This piece joins a 25.4 mm square post to the 25.4 mm square arm that hangs it on a tire. Datum is the post's axis at its top end.

The arm turns on an M8 bolt 30 mm behind and 15.7 mm above datum. In use it lies level, and its nose presses on a 3 mm cap on the post. For storage its long end swings down 90 degrees behind the post, and the nose sweeps a 42 mm radius about the bolt.

Keep within 32 mm of total width, because a folding platform passes outside. Stay above 36 mm below datum, and no further back than 50 mm, to spare the tire's shoulder.

The arm lifts the bolt with 3.4 kN while its nose pushes the post down with 2.7 kN. The bolt also clamps the sides onto the arm with 1 kN. It lives outdoors in salt and mud; 40,000 a year.

A channel folded from one strip wraps the post and gives the bolt a cheek on each side of the arm. At 40,000 a year a progressive die pays, and a symmetrical shape serves both sides of the step.

I use 2.28 mm S235. The cheeks are 26.0 mm apart, so 0.3 mm a side takes the powder coat, and the clamped bolt can draw them onto the arm. Outside they measure 30.6 mm, inside the 32 mm limit. Bolt bearing is 3,400 / (2 x 2.28 x 8) = 93 MPa.

The web lies on the post's front face, 42.7 mm from the bolt, so the nose sweeps past with 0.7 mm to spare. It is 56 mm long: 27.6 mm laps the post for welding and the rest rises to the arm's top. The cheeks reach 16 mm behind the bolt's axis and taper towards the post below, away from the tire. The 8.5 mm holes lie well away from the bends.

The part in OpenSCAD (millimetres):

```openscad
/*
Top bracket. Wraps the upright's top; the arm swings between its cheeks.

x runs up the post and z back towards the tire, from the web's outer face at its lower edge.
The brief's datum, the post's axis at its top end, lies at x = 27.6, y = 0, z = 15.0.
*/

$fn = 96;

TUBE = 25.4;
TOP_STRIP = 2.28;
HOLE = 8.5; // for the arm's M8 bolt
PIVOT_Y = 30; // the arm's bolt stands behind the upright, so that the tubes fold side by side
CHEEK_GAP = 0.3; // two coats of powder, and play that the lock nut draws up
INSIDE = TUBE + 2 * CHEEK_GAP;
TOP_L = 56;
TOP_H = 61;
TOP_BEND = 1.5 * TOP_STRIP; // the bends lie along the strip's grain
WEB_Y = TUBE / 2 + TOP_STRIP; // the web lies flat on the upright
TOP_CHEEK = [[TOP_L, 0, 0], [TOP_L, TOP_H, 15], [30, TOP_H, 8], [0, 36, 6], [0, 0, 0]]; // x, z, radius
TOP_HOLE = [TOP_L - TUBE / 2, WEB_Y + PIVOT_Y];

function xy(p) = [p[0], p[1]];
function unit(v) = v / norm(v);

// Points of the arc that rounds corner p between its neighbours, counterclockwise
function corner(before, p, after, r) =
    r == 0 ? [p] :
    let (
        u = unit(before - p),
        v = unit(after - p),
        half = acos(u * v) / 2,
        centre = p + r / sin(half) * unit(u + v),
        start = atan2(u[0], -u[1]),
        sweep = 180 - 2 * half,
        steps = ceil($fn * sweep / 360)
    )
    [for (i = [0 : steps])
        let (a = start + sweep * i / steps)
        centre + r * [cos(a), sin(a)]];

function rounded(points) =
    let (n = len(points))
    [for (i = [0 : n - 1])
        each corner(
            xy(points[(i + n - 1) % n]),
            xy(points[i]),
            xy(points[(i + 1) % n]),
            points[i][2]
        )];

// A section that stands on y = 0, with its two lower corners rounded
module trough(width, radius) {
    hull() {
        for (side = [-1, 1])
            translate([side * (width / 2 - radius), radius])
                circle(r = radius);
        translate([-width / 2, radius])
            square([width, TOP_H - radius]);
    }
}

// A strip folded to a U: the web lies on z = 0 and runs along x.
module channel() {
    rotate([90, 0, 90])
        linear_extrude(TOP_L)
            difference() {
                trough(INSIDE + 2 * TOP_STRIP, TOP_BEND + TOP_STRIP);
                translate([0, TOP_STRIP])
                    trough(INSIDE, TOP_BEND);
            }
}

// The cheeks' outline, with the hole for the arm's bolt
module side() {
    rotate([90, 0, 0])
        linear_extrude(2 * TUBE, center = true)
            difference() {
                polygon(rounded(TOP_CHEEK));
                translate(TOP_HOLE)
                    circle(d = HOLE);
            }
}

intersection() {
    channel();
    side();
}
```
